Two of these brackets hang a 2.65 kg case from 19-inch rack posts, so 6,000 are needed a year, and one part must serve left and right. Datum: where the case's flat side meets the plane of the bracket's front face, at mid-height; x outward, y back, z up, mm. The side has M4 threads at (y,z) (10,-12.5), (10,12.5) and (30,12.5). The bracket must also fit these threads when moved 20 forward, and there leave free the vents that begin 60.8 behind its face. M6 rack screws lie at x 12.55, z ±15.875; the post begins at x 5, and the front ends at x 21.3 by the rack standard. The height available is 44.45. A hand on the case's far edge brings the moment on each bracket to 9.7 N·m at most, tipping the rear down, in room air up to 50 °C.

An angle does this job: a leg along the case and a flange across the post. At 6,000 a year a progressive die pays, in 2 mm DC01 steel with powder. With the screw heads 0.45 mm proud, the leg takes about half of the 5 mm beside the post.

Six countersunk holes in three columns, 20 mm apart, give both mounting positions. They lie evenly about mid-height, so the part turned over fits the other side. The leg is 60 mm long and just clears the vents in the forward position.

The rack slots are 13 x 7.2 mm, which lets M6 screws shift sideways. A height of 43 mm leaves 2 mm of steel above and below them, one thickness, as punching wants.

Tipping pulls the lower rack screw with 9,700 / 37.4 = 259 N. At the bend, 9.55 mm away, half the height carries about 170 MPa. Soft DC01 can yield at that, so this load needs a test.

The part in FreeCAD (millimetres):

```python
"""Ear. The right ear; the origin lies where the case's side meets the plane of its face."""

import FreeCAD as App
import Part
from FreeCAD import Vector

W = 440
H = 43.6
R = 1                                       # inside bend radius
SINK_M4 = (7.5, 4.6)
SCREW_ROWS = (H / 2 - 12.5, H / 2 + 12.5)
RACK_SPAN, RACK_PITCH = 482.6, 31.75
EAR_T = 2
EAR_L = 60
EAR_CORNER = 3
EAR_H = 43
EAR_W = (RACK_SPAN - W) / 2
EAR_HOLES = (10, 30, 50)                    # on its last two columns an ear stands 20 further forward, and clears all vents
SLOT_L, SLOT_W, SLOT_X = 13, 7.2, 11.5


def edge_at(shape, x, y, z):
    """The edge whose middle lies nearest to a point."""
    return min(shape.Edges, key=lambda e: e.CenterOfMass.distanceToPoint(Vector(x, y, z)))


def slot(x, z):
    """A slot along X, through the ear's face."""
    a, r = (SLOT_L - SLOT_W) / 2, SLOT_W / 2
    p1, p2 = Vector(x - a, 0, z - r), Vector(x + a, 0, z - r)
    p3, p4 = Vector(x + a, 0, z + r), Vector(x - a, 0, z + r)
    wire = Part.Wire([
        Part.LineSegment(p1, p2).toShape(),
        Part.Arc(p2, Vector(x + a + r, 0, z), p3).toShape(),
        Part.LineSegment(p3, p4).toShape(),
        Part.Arc(p4, Vector(x - a - r, 0, z), p1).toShape(),
    ])
    return Part.Face(wire).extrude(Vector(0, EAR_T, 0))


points = [(0, 0), (EAR_W, 0), (EAR_W, EAR_T), (EAR_T, EAR_T), (EAR_T, EAR_L), (0, EAR_L), (0, 0)]
profile = Part.makePolygon([Vector(x, y, -EAR_H / 2) for x, y in points])
ear = Part.Face(profile).extrude(Vector(0, 0, EAR_H))
ear = ear.makeFillet(R, [edge_at(ear, EAR_T, EAR_T, 0)])
ear = ear.makeFillet(R + EAR_T, [edge_at(ear, 0, 0, 0)])
corners = []
for z in (-EAR_H / 2, EAR_H / 2):
    corners.append(edge_at(ear, EAR_T / 2, EAR_L, z))
    corners.append(edge_at(ear, EAR_W, EAR_T / 2, z))
ear = ear.makeFillet(EAR_CORNER, corners)

for z in (-RACK_PITCH / 2, RACK_PITCH / 2):
    ear = ear.cut(slot(SLOT_X, z))

sink_r, hole_r = SINK_M4[0] / 2, SINK_M4[1] / 2
for y in EAR_HOLES:
    for z in SCREW_ROWS:
        hole = Part.makeCylinder(hole_r, EAR_T, Vector(0, y, z - H / 2), Vector(1, 0, 0))
        sink = Part.makeCone(sink_r, hole_r, sink_r - hole_r, Vector(EAR_T, y, z - H / 2), Vector(-1, 0, 0))
        ear = ear.cut(hole).cut(sink)

result = ear.removeSplitter()
Part.show(result)
```
